- A bent steel tube, 20 mm outside with a 2 mm wall, is bolted under a footplate. Two M6 screws pass straight across it. This part lies inside the tube and keeps the screws from crushing it.
- Datum: the tube's open end, through which the part goes in.
- Screws: 16 and 64 mm from the end, in 6.6 mm holes, with 12 mm washers.
- The tube's bend begins 88 mm from the end.
- Clamping force: up to 7 kN at each screw. The spring on the tube adds only 50 N.
- Indoors, dry; 300 a year.

Tightened on a bare tube, the screws would flatten it: a 2 mm mild steel wall gives way at roughly 3 kN (four times its plastic moment over its radius, for 30 mm of length). A solid filling carries the clamping force instead.

Aluminium 6061-T6 bar is strong enough. Under a 12 mm washer with a 6.6 mm hole, 7 kN gives about 89 MPa, a third of yield. It is turned, cross-drilled in a jig and anodised, since it touches steel.

The diameter is 15.7 mm in a 16 mm bore. The plug slides in by hand, and the wall needs to give only 0.3 mm before it is supported.

Length is 68 mm, 10 mm past each screw, so both washers have metal under their full width. Fitted, it lies from 6 to 74 mm and ends well before the bend. Both cross holes are 6.6 mm, like the tube's, and 0.5 mm chamfers help it in.

The model, in build123d:

```python
"""Arm plug. Z runs along the tube and out of its open end, which lies at z = -86; the screws pass along Y."""

from build123d import *

ARM_TUBE_D = 20
ARM_BOLTS = (-102, -150)
Y = Vector(0, 1, 0)
UP = (Align.CENTER, Align.CENTER, Align.MIN)


def drill(d, depth, along, *mouths):
    """Holes from each mouth, along a direction."""
    with Locations(*[Plane(origin=m, z_dir=along) for m in mouths]):
        Cylinder(d / 2, depth, align=UP, mode=Mode.SUBTRACT)


with BuildPart() as piece:
    with Locations((0, 0, ARM_BOLTS[1] - 10)):
        Cylinder(ARM_TUBE_D / 2 - 2.15, ARM_BOLTS[0] - ARM_BOLTS[1] + 20, align=UP)
    chamfer(piece.edges().filter_by(GeomType.CIRCLE), 0.5)
    drill(6.6, ARM_TUBE_D, Y, *[(0, -ARM_TUBE_D / 2, z) for z in ARM_BOLTS])

result = piece.part
```
